Our floating dredge has a small hoist tower, and I need its two uprights: 40 a year. Take the centre of the foot as datum. The post stands on a beam 60 mm wide and carries a head beam, also 60 mm wide, whose underside is 705 mm up. Both beams have corners rounded to 12 mm. The head beam ends 8 mm inside the post's outer face; a 20 mm lifting lug closes it there, and is welded to the post's outer wall too. On the outboard side, in a plane 30 mm from the axis, three lugs of a mast guide bear, each over a shim of about 3 mm, at 200, 540 and 600 mm. Each is held by two M10 screws, 12 mm either side of centre, put in from inboard. Cover panels take M6 screws on the same plane, also at ±12 mm, at 380 and 670 mm. At the hoist's cut-out each post gets 9.3 kN down and 2.05 kN m at the foot, toward the bow. Separately, the guide can push 3.3 kN fore or aft at 600 mm. It stands outdoors over dirty water.

The foot moment settles the section. A 60 x 60 x 6 mm box in S355 has a section modulus of about 19,500 mm³, so 2.05 kN m gives 105 MPa and the 9.3 kN adds 8. The guide's push, 3.3 kN x 600 mm, gives 102 MPa. Both are far below 355, without counting on any stay.

The same 60 mm matches the beams above and below, so the walls stand in line with theirs, and it puts the outer face where the guide lugs bear. Along the beams' rounded edges the walls don't touch: the gap is 1.6 mm at the wall's inner face and 12 mm at its outer face, and is filled with weld, flush with the wall. The post is sawn square to 705 mm.

Six 11 mm holes go right through for the M10 screws. They lie 12 mm from the middle, near the neutral axis for fore-and-aft bending, so they cost little strength. Four M6 threads for the panels are cut straight into the 6 mm outer wall, which saves nuts inside a closed box. After welding it is hot-dip galvanised, and the M6 threads are cut after that, as the zinc would clog them.

Two 12 mm holes at each end, 20 mm from the end, in the middle of the inboard and outboard walls, vent and drain the post. The lowest screw hole starts 194 mm above the foot, so with both ends welded shut and no drains, pickling acid stays below it and can burst out as steam in the zinc; later, rain stands there. The drains start 14 mm from the end, clear of the weld. What stays below them is no deeper than that, and its steam has a way out. The panels later cover the outboard holes, but the inboard ones stay open. All four lie on the neutral axis for fore-and-aft bending; beside them the 9.3 kN gives 9 MPa instead of 8.

The part in FreeCAD (millimetres):

```python
"""Tower post."""

import FreeCAD as App
import Part
from FreeCAD import Vector

SIDES = (1, -1)
RIGHT = Vector(1, 0, 0)
CLEAR = {3: 3.4, 4: 4.5, 5: 5.5, 6: 6.6, 8: 9, 10: 11, 12: 13.5, 16: 17.5, 20: 22}
CROSS_BOX = (90, 90, 8, 12)
LONG_BOX, POST_BOX, HEAD_BOX = (60, 80, 8, 12), (60, 60, 6, 9), (60, 60, 8, 12)
DECK = 2230
HEAD_Z = 3135
BEAM_TOP = DECK + CROSS_BOX[1]
LONG_Z, LONG_TOP = BEAM_TOP + LONG_BOX[1] / 2, BEAM_TOP + LONG_BOX[1]
HEAD_UNDER = HEAD_Z - HEAD_BOX[1] / 2
POST_BOLT_ZS = (2780, 3070)
GUIDE_LUG_ZS = (LONG_Z, 2600, 2940, 3000)
GUIDE_SCREW_Y = 12
DRAIN_D, DRAIN_END = 12, 20  # for the zinc bath, and for rain; measured from each end


def rounded_bar(width, height, radius, length):
    bar = Part.makeBox(width, height, length, Vector(-width / 2, -height / 2, 0))
    corners = [e for e in bar.Edges if e.BoundBox.ZLength > length / 2]
    return bar.makeFillet(radius, corners)


def box_section(width, height, wall, radius, length):
    outer = rounded_bar(width, height, radius, length)
    inner = rounded_bar(width - 2 * wall, height - 2 * wall, radius - wall, length)
    return outer.cut(inner)


length = HEAD_UNDER - LONG_TOP
post = box_section(*POST_BOX, length)

holes = []
for s in SIDES:
    for z in GUIDE_LUG_ZS[1:]:
        start = Vector(-POST_BOX[0], s * GUIDE_SCREW_Y, z - LONG_TOP)
        holes.append(Part.makeCylinder(CLEAR[10] / 2, 2 * POST_BOX[0], start, RIGHT))
    for z in POST_BOLT_ZS:
        start = Vector(POST_BOX[0] / 2 - 10, s * GUIDE_SCREW_Y, z - LONG_TOP)
        holes.append(Part.makeCylinder(6 / 2, 20, start, RIGHT))
for z in (DRAIN_END, length - DRAIN_END):
    # through the inboard and outboard walls
    holes.append(Part.makeCylinder(DRAIN_D / 2, 2 * POST_BOX[0], Vector(-POST_BOX[0], 0, z), RIGHT))

result = post.cut(holes)
Part.show(result)
```
